Each side of a robot's fork joints has a round pocket with screws in it, and on one side cables too. It needs a cover that a fitter can take off quickly.

- Pocket: Ø108, in a flat machined face Ø121.
- A post stands in the pocket's centre, its top 2 mm below that face, with an M5 thread 10 mm deep.
- With liquid sealant the joint must reach IP54.
- The cover carries no load but gets knocked and splashed with coolant. Nothing may catch on it as the arm moves.
- 120 a year.

One central thread is on offer, so one M5 screw holds the cap. I turn it from acetal bar. The plastic resists coolant and knocks and needs no paint, and 120 a year don't pay for a mould.

A spigot Ø107.7 and 2 mm deep centres it in the Ø108 pocket and rests on the post, so the screw doesn't pull the middle inward. The rim is Ø120, just inside the machined face, and gives the sealant a flat ring about 6 mm wide. The screw's hole is a second way in for coolant, so sealant goes under the screw's head too.

The outside is a shallow dome 13 mm high with a rounded edge, so that things slide off it. The counterbore for the screw is Ø10 and only 3 mm deep: the 5 mm head of a socket head cap screw would stand 2 mm proud, and things could catch on it. So I use a button head screw, ISO 7380. Its head is Ø9.5 and 2.75 mm high, and lies 0.25 mm below the top. An M5 × 20 then enters the post by 8 of its 10 mm. The spigot is turned first, and soft jaws grip it while the dome is cut.

The model, in FreeCAD:

```python
"""Joint cap."""

import math

import FreeCAD as App
import Part
from FreeCAD import Vector

CLEAR = {2.5: 2.9, 3: 3.4, 4: 4.5, 5: 5.5, 6: 6.6, 8: 9, 10: 11, 12: 13.5}  # ISO 273
SINK = {2.5: 5.5, 3: 6.5, 4: 8, 5: 10, 6: 11, 8: 15, 10: 18}  # DIN 974 counterbores
CHEEK = dict(thick=34, web=8, pocket=108, pilot=84, circle=96, flange=8, boss=122, screws=12)
CAP_D, CAP_RISE = 120, 13


def radius_arc(start, end, radius):
    """Arc in the XZ plane, bulging to the left of the way from start to end."""
    chord = end - start
    sagitta = radius - math.sqrt(radius**2 - (chord.Length / 2) ** 2)
    left = Vector(-chord.z, 0, chord.x).normalize()
    middle = (start + end) * 0.5 + left * sagitta
    return Part.Arc(start, middle, end).toShape()


def counterbored(size, depth, sunk):
    """Cutter for a counterbored hole, going down from the origin."""
    down = Vector(0, 0, -1)
    head = Part.makeCylinder(SINK[size] / 2, sunk, Vector(0, 0, 0), down)
    shank = Part.makeCylinder(CLEAR[size] / 2, depth, Vector(0, 0, 0), down)
    return head.fuse(shank).removeSplitter()


points = [
    Vector(x, 0, z)
    for x, z in [
        (CAP_D / 2, 2),
        (CAP_D / 2, 0),
        (CHEEK["pocket"] / 2 - 0.15, 0),
        (CHEEK["pocket"] / 2 - 0.15, -1.5),
        (CHEEK["pocket"] / 2 - 0.65, -2),
        (0, -2),
        (0, CAP_RISE),
        (10, CAP_RISE),
    ]
]
shoulder = Vector(CAP_D / 2 - 5, 0, 7.5)
edges = [Part.LineSegment(a, b).toShape() for a, b in zip(points, points[1:])]
crown = radius_arc(points[-1], shoulder, 190)
rim = radius_arc(shoulder, points[0], 6)
profile = Part.Face(Part.Wire(edges + [crown, rim]))
cap = profile.revolve(Vector(0, 0, 0), Vector(0, 0, 1), 360)

# for a button head, ISO 7380; a socket head would stand proud
cap = cap.cut(counterbored(5, CAP_RISE + 2, 3).translated(Vector(0, 0, CAP_RISE)))

result = cap
Part.show(result)
```
